We need 2,000 a year of a hose connection that turns coolant from a vertical port to a horizontal hose on a processor cold plate.

Datum: the plate's flat top, at the port's centre. The plate is aluminium 6061. Its port is 8 mm square with 2.75 mm corner radii, and opens into a coolant slot 3.5 mm down; don't reach into the slot. The port must set the hose's direction within 3°.

The hose has a 6 mm bore and leaves parallel to the top, over the plate. Its clamp is 14 mm across and must not touch the plate. Stay within 20 mm above the top. A second connection sits 28 mm to the side.

It carries 25% glycol at 1 L/min and 10 bar, losing at most 1.5 kPa. A snagged hose may pull 100 N sideways or upward at the tip.

The pressure loss fixes the bore first. At 4.6 mm the coolant runs at 1.0 m/s, and two velocity heads come to about 1 kPa; at 3.8 mm they would take 2.2 kPa.

The barb's neck is 6.3 mm across, which leaves a 0.85 mm wall. A 100 N pull gives about 83 MPa at its root, against 170 MPa for 6061 as brazed and aged. Two ridges and a nose cone, all 7.5 mm at their widest, grip the hose.

A 4 mm round neck under the block lifts the barb's axis to 10 mm, so the clamp clears the plate by 3 mm. The spigot is 7.9 mm square: it leaves 0.05 mm a side for filler and holds the direction within about 2°. The neck's shoulder stops it level with the slot's roof.

Block, spigot and a square stub are milled from bar, and the stub is turned into the barb. A 6 mm drilling from below meets the barb's bore inside the block.

The part in FreeCAD (millimetres):

```python
"""Elbow. The origin is the middle of the shoulder, on the plate's top at the port's centre; the barb points to +x."""

import FreeCAD as App
import Part
from FreeCAD import Vector

HEIGHT = 14
CORNER = 0.5
FLOOR, PROUD = 4.5, 0.5  # thickness of the plate's floor, and how far it stands out underneath
ROOM_H = 4
CHAMBER_W = 5.5  # width of a chamber inside the plate; the port's corner radius is half of it
HEADER_H = 2.5
PORT = 8  # square with round corners, which keys the barb's direction
BRAZE_GAP = 0.05  # round the spigot, for filler
LEAD_IN = 0.2  # chamfer of the spigot's lower end
ROOM_R = CHAMBER_W / 2
LEDGE = FLOOR - PROUD
ROOF = LEDGE + ROOM_H
BLOCK, BLOCK_H, BLOCK_R, BLOCK_EDGE = 13, 12, 2, 0.3
NECK_D, NECK_H = 10, 4
SPIGOT, SPIGOT_R, SPIGOT_L = PORT - 2 * BRAZE_GAP, ROOM_R - BRAZE_GAP, HEIGHT - ROOF - HEADER_H
RISER_D, RISER_DEPTH, BORE_D, BORE_MOUTH = 6, 16, 4.6, 4.8
BARB_L, BARB_D, RIDGE_D, NOSE_D, TIP, BARB_ROOT = 14.5, 6.3, 7.5, 5.8, 0.2, 0.4
FIRST_RIDGE, RIDGE_PITCH, RIDGES, RAMP, LAND = 3.2, 4.1, 3, 1.6, 0.2
BARB_Z = NECK_H + BLOCK_H / 2
DRILL_POINT = 0.3  # height of a 118 degree point, in diameters


def barb_profile():
    """(distance from the block, radius) along the barb, from root to tip."""
    points = [(0, BARB_D / 2)]
    for k in range(RIDGES):
        at = FIRST_RIDGE + k * RIDGE_PITCH
        points += [(at, BARB_D / 2), (at, RIDGE_D / 2), (at + LAND, RIDGE_D / 2), (at + RAMP, BARB_D / 2)]
    return points[:-1] + [(BARB_L - TIP, NOSE_D / 2), (BARB_L, NOSE_D / 2 - TIP)]


def upright_edges(shape):
    return [e for e in shape.Edges if abs(e.tangentAt(e.FirstParameter).z) > 0.999]


block = Part.makeBox(BLOCK, BLOCK, BLOCK_H, Vector(-BLOCK / 2, -BLOCK / 2, NECK_H))
block = block.makeChamfer(CORNER, [e for e in upright_edges(block) if e.CenterOfMass.x > 0])
block = block.makeFillet(BLOCK_R, [e for e in upright_edges(block) if e.CenterOfMass.x < 0])
top = max(block.Faces, key=lambda f: f.CenterOfMass.z)
block = block.makeChamfer(BLOCK_EDGE, top.Edges)

neck = Part.makeCylinder(NECK_D / 2, NECK_H)

spigot = Part.makeBox(SPIGOT, SPIGOT, SPIGOT_L, Vector(-SPIGOT / 2, -SPIGOT / 2, -SPIGOT_L))
spigot = spigot.makeFillet(SPIGOT_R, upright_edges(spigot))
bottom = min(spigot.Faces, key=lambda f: f.CenterOfMass.z)
spigot = spigot.makeChamfer(LEAD_IN, bottom.Edges)

root = Vector(BLOCK / 2, 0, BARB_Z)
outline = [(0, 0), *barb_profile(), (BARB_L, 0), (0, 0)]
barb = Part.Face(Part.makePolygon([root + Vector(x, 0, r) for x, r in outline])).revolve(root, Vector(1, 0, 0), 360)

elbow = block.multiFuse([neck, spigot, barb]).removeSplitter()
root_edge = min(elbow.Edges, key=lambda e: e.CenterOfMass.distanceToPoint(root))
elbow = elbow.makeFillet(BARB_ROOT, [root_edge])

# Two drillings that meet in the block
riser = Part.makeCylinder(RISER_D / 2, RISER_DEPTH, Vector(0, 0, -SPIGOT_L)).fuse(
    Part.makeCone(RISER_D / 2, 0, DRILL_POINT * RISER_D, Vector(0, 0, RISER_DEPTH - SPIGOT_L))
)
mouth = Vector(BLOCK / 2 + BARB_L, 0, BARB_Z)
bore = Part.makeCylinder(BORE_D / 2, BLOCK / 2 + BARB_L, mouth, Vector(-1, 0, 0)).fuse(
    Part.makeCone(BORE_MOUTH / 2, 0, BORE_MOUTH / 2, mouth, Vector(-1, 0, 0))
)

result = elbow.cut(riser).cut(bore).removeSplitter()
Part.show(result)
```
